- The front half of the right leg's cover on a toy robot: it gives thigh and armoured shin their shape and moves with the leg's lever.
- Datum: hip axis at the robot's middle; the right leg lies toward −x, front is −y, z up.
- Lever inside: x = −24 to −27, y = ±4, down to the ankle at z = −80 and up out of the thigh's top, above which it widens to y = ±5.3, to z = 46. Its hip hub is 7 mm in diameter, x = −12.3 to −30.
- Rear shell meets it at y = 0. Screws come from behind at (x, z) = (−35.5, −14) and (−37, −52); the second joint lies at y = −8.
- A side cap's 2.8 mm peg enters the seam at x = −36.4, z = 8.2, rising inward-to-outward at 29°.
- Torso arch: radius 17.2 mm round the hip, from x = −16.1 out to x = −32.5.
- Foot: its top reaches z = −60, 31 mm wide round x = −33.5, and tilts 9.2° each way about the ankle.
- The forearm hangs outside x = −47.5, above z = −22.
- Falls from 850 mm. 100,000 a year.

This is a cover and not the leg's bone, so it needs toughness and a good skin more than stiffness. ABS with a 1.2 mm wall suits that, and a half shell drawn along y needs no side core.

Two ribs, at z = −20 and −55.5, are notched to grip the lever with about 0.1 mm a side. Being 35.5 mm apart, they keep the shell from rocking on it. They are 0.6 mm thick at the seam, with 0.25° of draft a side, which makes at most 0.8 mm at the root, two thirds of the wall. Ribs of 1 mm with 0.6° a side would thicken to 1.3 and 1.4 mm where they meet the front wall, more than its own 1.2 mm, and leave sink marks in the skin. With so little draft, their slots in the mould are polished along the draw. The upper rib stands on plain thigh wall, just above the corner where the hollow widens into the shin's armour, and so adds no lump there. Half-round notches in the seam clear the hip hub and the cap's peg.

The shin is open below and ends at z = −64, so it overlaps the foot by 4 mm. The foot's top shifts by 20 × sin 9.2° = 3.2 mm, and the shin flares to leave room for it.

Two 4.6 mm posts take the screws and enter the rear shell by 0.8 mm, which lines up the seam. Raised strips on thigh and shin and two slots at the lower edge complete the armour.

The model, in CadQuery:

```python
"""Right leg front."""

import math
import cadquery as cq

WALL, LEG_WALL = 1.3, 1.2  # the thinner one in legs and feet
DRAFT = 1.0
LEG_RIB, LEG_RIB_DRAFT = 0.6, 0.25  # thickness at the seam; at most 0.8 at the root, two thirds of the wall, which keeps sink marks faint
RIB_DRAFT = 0.6  # of posts and wells
SHUT_OFF = 3.5  # lean of the faces on which cavity and core shut
RIB_ROOT = 0.5
PLAY = 0.2  # between two mouldings
PEG_D = 2.4
PILOT_D = 1.84
POST_D = 4.6
SPIGOT = 0.8  # the post enters its well by SPIGOT
THIGH = (((-46, 20.5, 42.5, -12.5, 13.5, 2.6), (-28, 18.5, 43.3, -14.5, 15, 2.6), (-12, 18, 43, -15, 15.5, 2.6), (-2, 17.5, 42, -14.5, 15, 2.7), (15.5, 17.5, 40.5, -14, 14.5, 2.7)), None, 14)
SHIN = (((-64, 12.2, 54.8, -22.3, 24.5, 2.7), (-55, 13, 53, -19.8, 22, 2.6), (-46, 14, 50.5, -17.8, 19.8, 2.5), (-30, 14.5, 49, -16.8, 18.5, 2.5)), None, 13)
GREAVE = (((-64, 18, 49, -24.3, 8, 4.5), (-55, 18.3, 47.3, -22.3, 8, 4.5), (-42, 18.8, 45.3, -20.2, 8, 4.5), (-19, 19.5, 42.3, -18.3, 8, 4)), None, 6)
SHIN_STRIP = ((38.5, -27, 2), (43, -62.5, 1), (23.5, -62.5, 1), (23, -27, 2))
THIGH_STRIP = ((34, 2, 1.5), (35, -22, 1), (27.5, -22, 1), (26.5, 2, 1.5))
ANKLE_SLOTS, ANKLE_SLOT_Z = ((20.5, 27), (37.5, 45.5)), -61
HIP_CAP_AT = (36.4, 8.2)
HIP_CAP_TILT = 29
LEG_SCREWS = ((35.5, -14, 0), (37, -52, -8))
LEG_RIBS_Z = (-20, -55.5)  # the upper one just above the greave's hollow
LEVER_X = (24, 27)
LEVER_HALF = 4
HUB_D = 7


def section(z, x0, x1, y0, y1, n, mid, slope):
    """The front half of the level outline at height z: x0 to x1 wide at y = mid, and y0 deep. n: 2 an ellipse, 6 nearly square. It leans in from mid by slope, the draft."""
    x, half, deep = (x0 + x1) / 2, (x1 - x0) / 2, y0 - mid
    lean = min(slope * abs(deep), 0.6 * half)
    turns = [k * math.pi / 400 for k in range(401)]
    rise = [abs(math.sin(t)) ** (2 / n) if 0 < k < 400 else 0 for k, t in enumerate(turns)]
    fine = [cq.Vector(x + (half - lean * r) * math.copysign(abs(math.cos(t)) ** (2 / n), math.cos(t)), mid + deep * r, z) for t, r in zip(turns, rise)]
    run = [0]
    for a, b in zip(fine, fine[1:]):
        run.append(run[-1] + (b - a).Length)
    points = [fine[0]]
    for k in range(1, 12):
        s = run[-1] * k / 12
        i = sum(r <= s for r in run) - 1
        points.append(fine[i] + (fine[i + 1] - fine[i]) * ((s - run[i]) / (run[i + 1] - run[i])))
    points.append(fine[-1])
    ways = [cq.Vector(-lean, way * deep, 0).normalized() * (run[-1] / 12) for way in (1, -1)]
    curve = cq.Edge.makeSpline(points, tangents=ways, parameters=list(range(13)), scale=False)
    return cq.Wire.assembleEdges([curve, cq.Edge.makeLine(cq.Vector(x0, mid, z), cq.Vector(x1, mid, z))])


def dome(row, depth):
    """Rows that close an end over depth."""
    z, x0, x1, y0, y1, n = row
    x = (x0 + x1) / 2
    return [(z + depth * (1 - math.sqrt(1 - f * f)), x + (x0 - x) * f, x + (x1 - x) * f, y0 * f, y1 * f, n) for f in (0.12, 0.2, 0.3, 0.4, 0.5, 0.6, 0.7, 0.8, 0.87, 0.93, 0.97, 0.99, 1)]


def even(rows, count=22):
    """Rows at even steps, on curves that pass through the given ones and never overshoot them."""
    steps = [math.hypot(b[0] - a[0], max(abs(v - u) for u, v in zip(a[1:5], b[1:5]))) for a, b in zip(rows, rows[1:])]
    rates = [[(v - u) / h for u, v in zip(a, b)] for a, b, h in zip(rows, rows[1:], steps)]
    slopes = [rates[0], *([2 * p * q / (p + q) if p * q > 0 else 0 for p, q in zip(a, b)] for a, b in zip(rates, rates[1:])), rates[-1]]
    out = []
    for i in range(count):
        s, k = i * sum(steps) / (count - 1), 0
        while k < len(steps) - 1 and s > steps[k]:
            s, k = s - steps[k], k + 1
        t, h = s / steps[k], steps[k]
        out.append([(1 + 2 * t) * (1 - t) ** 2 * a + t * (1 - t) ** 2 * h * p + t * t * (3 - 2 * t) * b + t * t * (t - 1) * h * q for a, b, p, q in zip(rows[k], rows[k + 1], slopes[k], slopes[k + 1])])
    return out


def body(shape, wall=0.0, draft=1.5):
    """The front half of a smooth upright solid through the rows of shape. wall: the surface that far inside the skin (outside, if negative), which runs past an open end.
    An inner half reaches 1 past the parting."""
    rows, start, end = shape
    beside = lambda rows: [(rows[max(k - 1, 0)], rows[min(k + 1, len(rows) - 1)]) for k in range(len(rows))]
    rows = [(r[0], *(r[i] + wall * math.hypot(1, (b[i] - a[i]) / (b[0] - a[0])) * (1 if i % 2 else -1) for i in range(1, 5)), r[5]) for r, (a, b) in zip(rows, beside(rows))]
    for way, depth in ((1, start), (-1, end)):
        first, second, *rest = rows[::way]
        if depth:
            first = dome((first[0] + way * wall, *first[1:]), way * (depth - wall))
        else:
            past = abs(wall / 2 / (second[0] - first[0]))
            first = [(*(u + (u - v) * past for u, v in zip(first[:5], second[:5])), first[5])]
        rows = [*first, second, *rest][::way]
    rows = even(rows)
    steep = [min(math.hypot(1, max(abs(b[1] - a[1]), abs(b[2] - a[2])) / (b[0] - a[0])), 4) for a, b in beside(rows)]
    mid = 1 if wall > 0 else 0
    return cq.Workplane(obj=cq.Solid.makeLoft([section(*r, mid, math.tan(math.radians(draft)) * s) for r, s in zip(rows, steep)]))


def corners(u, v, r=0):
    """The outline of a rectangle between the limits u and v."""
    return ((u[0], v[0], r), (u[1], v[0], r), (u[1], v[1], r), (u[0], v[1], r))


def outline(points, y, grow=0.0):
    """A convex wire at depth y from corners (x, z, radius), with its sides moved outward by grow."""
    plane = cq.Plane.named("XZ", (0, y, 0))
    spots = [cq.Vector(u, v, 0) for u, v, _ in points]
    turn = math.copysign(1, sum(a.cross(b).z for a, b in zip(spots, spots[1:] + spots[:1])))
    arcs = []
    for before, spot, after, (_, _, r) in zip(spots[-1:] + spots, spots, spots[1:] + spots[:1], points):
        a, b = (spot - before).normalized(), (after - spot).normalized()
        spot = spot + (a + b).cross(cq.Vector(0, 0, 1)) * (turn * grow / (1 + a.dot(b)))
        r = r + grow if r else 0
        half = a.getAngle(b) / 2
        reach = r * math.tan(half)
        arc = [spot - a * reach, spot + (b - a).normalized() * (r / math.cos(half) - r), spot + b * reach] if r else [spot]
        arcs.append([plane.toWorldCoords(p) for p in arc])
    edges = [cq.Edge.makeThreePointArc(*arc) for arc in arcs if len(arc) > 1]
    edges += [cq.Edge.makeLine(a[-1], b[0]) for a, b in zip(arcs, arcs[1:] + arcs[:1])]
    return cq.Wire.assembleEdges(edges)


def slab(points, start, stop, draft, grow=0.0):
    """An outline (x, z) drawn along y from start to stop; it narrows toward stop by draft."""
    last = grow - abs(stop - start) * math.tan(math.radians(draft))
    return cq.Workplane(obj=cq.Solid.makeLoft([outline(points, start, grow), outline(points, stop, last)], True))


def near(value, level, within=0.01):
    return abs(value - level) < within


def inside_corners(part, where):
    """The edges at which two faces meet in a sharp hollow, if where holds for their middle."""
    solid, sharp = part.val(), []
    for edge in part.edges().vals():
        if edge.Length() < 0.01:
            continue
        middle = edge.positionAt(0.5)
        if not where(middle):
            continue
        faces = edge.ancestors(solid, "Face").Faces()
        if len(faces) == 2:
            a, b = (face.normalAt(middle) for face in faces)
            # beyond one face but still behind the other: solid only in a hollow
            if math.degrees(a.getAngle(b)) > 25 and solid.isInside(middle + (a - b) * 0.05):
                sharp.append(edge)
    return sharp


def post(x, z, y=0.0, spigot=SPIGOT):
    """A screw post of a front shell, cored to its root, with a lead-in for the screw."""
    r, lean = PILOT_D / 2, math.tan(math.radians(RIB_DRAFT))
    return (
        cq.Workplane("XY", origin=(x, y + spigot, z))
        .polyline([
            (r + 0.25, 0),
            (POST_D / 2, 0),
            (POST_D / 2 + 45 * lean, -45),
            (0, -45),
            (0, -16),
            (r - 16 * lean, -16),
            (r, -0.25),
        ])
        .close()
        .revolve(360, (0, 0, 0), (0, 1, 0))
    )


def leg_bodies(wall=0.0):
    return [body(shape, wall) for shape in (THIGH, SHIN, GREAVE)]


def leg_inside():
    thigh, shin, greave = leg_bodies(WALL / 2)
    return thigh.union(shin).union(greave)


def leg_notches():
    """Openings in the seam for the lever's arm and hub and the cap's peg"""
    half = LEVER_HALF + PLAY / 2
    lean = half * math.tan(math.radians(SHUT_OFF))
    x0, x1 = LEVER_X[0] - PLAY / 2, LEVER_X[1] + PLAY / 2
    bottom = LEG_RIBS_Z[1] - 2
    arm = (
        cq.Workplane("XY", origin=(0, 0, bottom))
        .polyline([(x0 - lean, 0), (x0, -half), (x1, -half), (x1 + lean, 0), (x1, half), (x0, half)])
        .close()
        .extrude(20 - bottom)
    )
    hub = cq.Workplane("YZ", origin=(14, 0, 0)).circle((HUB_D + 0.1) / 2).extrude(9.5)
    cap_hole = (
        cq.Workplane("YZ", origin=(-1.5, 0, 0))
        .circle((PEG_D + 0.4 + PLAY) / 2)
        .extrude(10)
        .rotate((0, 0, 0), (0, 1, 0), -HIP_CAP_TILT)
        .translate((HIP_CAP_AT[0], 0, HIP_CAP_AT[1]))
    )
    return [arm, hub, cap_hole]


def leg_shell():
    """The front half of the left leg: thigh, shin and greave. Two ribs grip the lever."""
    inside = leg_inside()
    thigh, shin, greave = leg_bodies()
    shell = thigh.union(shin).union(greave)
    for room in leg_bodies(LEG_WALL):
        shell = shell.cut(room)

    reach = LEVER_X[1] + 2.5
    for z in LEG_RIBS_Z:
        rib = slab(corners((5, reach), (z - LEG_RIB / 2, z + LEG_RIB / 2)), 0, -30, -LEG_RIB_DRAFT)
        shell = shell.union(rib.intersect(inside))
    roots = inside_corners(shell, lambda p: p.x < reach + 1 and any(near(p.z, z, LEG_RIB) for z in LEG_RIBS_Z))
    shell = shell.newObject(roots).fillet(RIB_ROOT)

    shell = shell.union(body(GREAVE, -0.7).intersect(slab(SHIN_STRIP, -12, -32, 2, 0.3)).cut(body(GREAVE, WALL / 2)))
    shell = shell.union(body(THIGH, -0.5).intersect(slab(THIGH_STRIP, -8, -24, 2, 0.3)).cut(body(THIGH, WALL / 2)))
    for x in ANKLE_SLOTS:
        shell = shell.cut(slab(corners(x, (-68, ANKLE_SLOT_Z), 0.8), -12, -32, -DRAFT))

    for place in LEG_SCREWS:
        shell = shell.union(post(*place).intersect(inside))
    roots = inside_corners(shell, lambda p: any(near(math.dist((p.x, p.z), (x, z)), POST_D / 2, 0.5) for x, z, _ in LEG_SCREWS))
    shell = shell.newObject(roots).fillet(RIB_ROOT)

    for notch in leg_notches():
        shell = shell.cut(notch)
    return shell


def make_right_leg_front():
    return leg_shell().mirror("YZ")


result = make_right_leg_front()
```
